Hang a camera in the middle of a robot's chassis so that it looks straight down at code labels on the floor. The chassis has four bosses of 13 mm diameter with M4 threads, at x=±65, y=±35, their tops at z=0. The camera weighs 190 g, is 60 mm square and has two ears 3 mm thick, with screw holes at (0,±38) for M4 × 8 screws. It hangs below z=0 and is screwed on from underneath.

Above, a lifting frame comes down to z=12 at every stroke, so nothing may stand higher, screw heads included. The robot drives over floor joints all day, and the camera must not work loose. Allow for 1,500 pieces a year.

A flat plate across the four bosses is enough. It is laser-cut from S235 and zinc-plated, with no bend.

The camera's threads set the thickness. At 4.76 mm the sheet holds almost seven turns of M4, so the camera screws straight into it and needs no nuts in the 12 mm under the lifting frame. An M4 × 8 screw through the 3 mm ear fills the thread and ends about flush with the top. With button heads 2.2 mm high on the four outer screws, the whole stands 7 mm tall and keeps 5 mm from the frame.

The plate measures 148 × 96 mm with 8 mm corners, which covers the bosses. The outer holes are 4.5 mm, for clearance.

Floor joints can shake plain screws loose, so all six, the camera's two and the outer four, must have a nylon locking patch on their threads. The model leaves the screws out.

The model, in FreeCAD:

```python
"""Camera bridge."""

import math
import FreeCAD as App
import Part
from FreeCAD import Vector

TRAY_T = 4.76  # of the sheets that are tapped for M4


def grid(centre, dx, dy):
    return [(centre[0] + i * dx / 2, centre[1] + j * dy / 2) for i in (1, -1) for j in (1, -1)]


def circle(d, count, start=0, centre=(0, 0)):
    angles = [math.radians(start + 360 * k / count) for k in range(count)]
    return [(centre[0] + d / 2 * math.cos(a), centre[1] + d / 2 * math.sin(a)) for a in angles]


CAMERA_PITCH = 76
BRIDGE = (148, 96)
BRIDGE_SCREWS = grid((0, 0), 130, 70)
THREADS = {3: (0.5, 3.4), 4: (0.7, 4.5), 5: (0.8, 5.5), 6: (1, 6.6), 8: (1.25, 9), 10: (1.5, 11)}
DOWN = Vector(0, 0, -1)


def at_height(points, z):
    return [Vector(x, y, z) for x, y in points]


def bore(shape, places, d, depth):
    """A hole down from each of the places."""
    return shape.cut([Part.makeCylinder(d / 2, depth, p, DOWN) for p in places])


def rounded(w, h, r, t):
    box = Part.makeBox(w, h, t, Vector(-w / 2, -h / 2, 0))
    corners = [e for e in box.Edges if e.BoundBox.ZLength > t / 2]
    return box.makeFillet(r, corners)


CAMERA_SCREWS = circle(CAMERA_PITCH, 2, 90)
thickness = TRAY_T
holes = [(THREADS[4][1], BRIDGE_SCREWS), (4, CAMERA_SCREWS)]

plate = rounded(*BRIDGE, 8, thickness)
for d, places in holes:
    plate = bore(plate, at_height(places, thickness), d, thickness)

result = plate
Part.show(result)
```
